Dirt is sucked up into the basket of our pool cleaner and must stay there when the pump stops or the basket is lifted out. Design the non-return piece in the basket's floor. Datum: underside of that floor, z up; the floor is 2.4 mm thick.

The floor has a hole of 137.7 x 33.7 mm with 7.8 mm corners. When the basket is dropped in, a fixed throat enters from below, centred in the hole: 134.4 x 30.4 mm outside, 6.2 mm corners, top at z = 8, slightly wider lower down. The chassis around it reaches z = -2.6. Inside, the basket's rear wall is 20 mm behind the hole's centre line; above there are 200 mm free.

About 10 m³/h passes, with leaves, twigs and sand; the pump gives at most 0.05 bar. The owner must be able to take the piece out for rinsing, without tools. 20,000 a year.

A hinged flap would catch on twigs, so this is a duckbill: two soft lips that the flow spreads and back-flow presses shut. TPE lets one moulding be valve, seal and fastener.

The cuff buttons into the floor between a 2 mm flange below and a bead above that stands 0.7 mm proud. Both give way to a thumb, so it comes out for rinsing. The cuff slips over the throat with about 0.2 mm of room a side, and a chamfer guides it on when the basket is dropped in.

From there the lips run up to z = 80, with walls that thin from 1.2 to about 0.9 mm. That long taper makes them easy to spread. At rest the slit is 128 mm long and 2.5 mm open, the width of the blade that forms it; back-flow has to close that gap. How far 0.05 bar opens the lips with leaves in them has to be tested.

The part in build123d (millimetres):

```python
"""Inlet. A duckbill: suction spreads its lips, and water that runs back presses them shut.
Its cuff is buttoned into the basket's floor between a flange and a bead, and slips over the chassis' throat.
Here the underside of that floor lies at z = 38, and the hole's centre at x = 0, y = 25; the rear is toward +y."""

import math
from build123d import *

DRAFT = 1.0
THROAT = (65, 12, 38, 46)
BASKET_T = 2.4
BASKET_Z = 38
CUFF_Z = BASKET_Z - 2
CUFF_OUT = 3.8
INLET_T = 1.2
INLET_Z = 118


def tan(degrees):
    return math.tan(math.radians(degrees))


def outline(points, inset=0.0):
    """A closed wire through corners (u, v) or (u, v, radius), moved inward by inset."""
    at = [Vector(p[0], p[1]) for p in points]
    hand = math.copysign(1, sum(a.cross(b).Z for a, b in zip(at, at[1:] + at[:1])))
    corners = []
    for k, p in enumerate(points):
        a, b = (at[k] - at[k - 1]).normalized(), (at[(k + 1) % len(at)] - at[k]).normalized()
        turn = math.atan2(a.cross(b).Z, a.dot(b))
        left = Vector(-a.Y - b.Y, a.X + b.X).normalized()
        tip = at[k] + left * (hand * inset / math.cos(turn / 2))
        if len(p) < 3 or not p[2]:
            corners.append([tip])
            continue
        r = max(p[2] - inset * math.copysign(1, turn * hand), 0.2)
        leg = r * abs(math.tan(turn / 2))
        corners.append([tip - a * leg, tip + left * math.copysign(r / math.cos(turn / 2) - r, turn), tip + b * leg])
    edges = []
    for c, following in zip(corners, corners[1:] + corners[:1]):
        if len(c) == 3:
            edges.append(Edge.make_three_point_arc(*c))
        edges.append(Edge.make_line(c[-1], following[0]))
    return Wire(edges)


def prism(points, start, end, draft=DRAFT, inset=0.0, plane=Plane.XY):
    """The outline carried along the plane's normal from start to end; it narrows by draft on the way."""
    if not draft:
        return Solid.extrude(plane.offset(start) * Face(outline(points, inset)), plane.z_dir * (end - start))
    return Solid.make_loft([plane.offset(start) * outline(points, inset), plane.offset(end) * outline(points, inset + abs(end - start) * tan(draft))], ruled=True)


def box(u0, u1, v0, v1, r=0):
    return [(u0, v0, r), (u1, v0, r), (u1, v1, r), (u0, v1, r)]


def throat_plan():
    return box(-THROAT[0], THROAT[0], *THROAT[1:3], 4)


def inlet_body(inset=0.0):
    half, y0, y1, top = THROAT
    middle, rise = (y0 + y1) / 2, top + 3 - CUFF_Z
    rows = [(CUFF_Z - inset, outline(throat_plan(), inset - CUFF_OUT)), (CUFF_Z + rise, outline(throat_plan(), inset - CUFF_OUT + rise * tan(DRAFT))),
            (INLET_Z + inset, outline(box(-half, half, middle - 2.2, middle + 2.2, 2), inset))]
    return Solid.make_loft([wire.translate((0, 0, z)) for z, wire in rows], ruled=True)


floor = BASKET_Z + BASKET_T
with BuildPart() as inlet:
    add(inlet_body())
    add([prism(throat_plan(), CUFF_Z, BASKET_Z, inset=-CUFF_OUT - 2.6), prism(throat_plan(), floor, floor + 3, 20, -CUFF_OUT - 0.7)])
    add([inlet_body(INLET_T), prism(throat_plan(), CUFF_Z - 0.1, CUFF_Z + 1.4, 45, -CUFF_OUT)], mode=Mode.SUBTRACT)

result = inlet.part
```
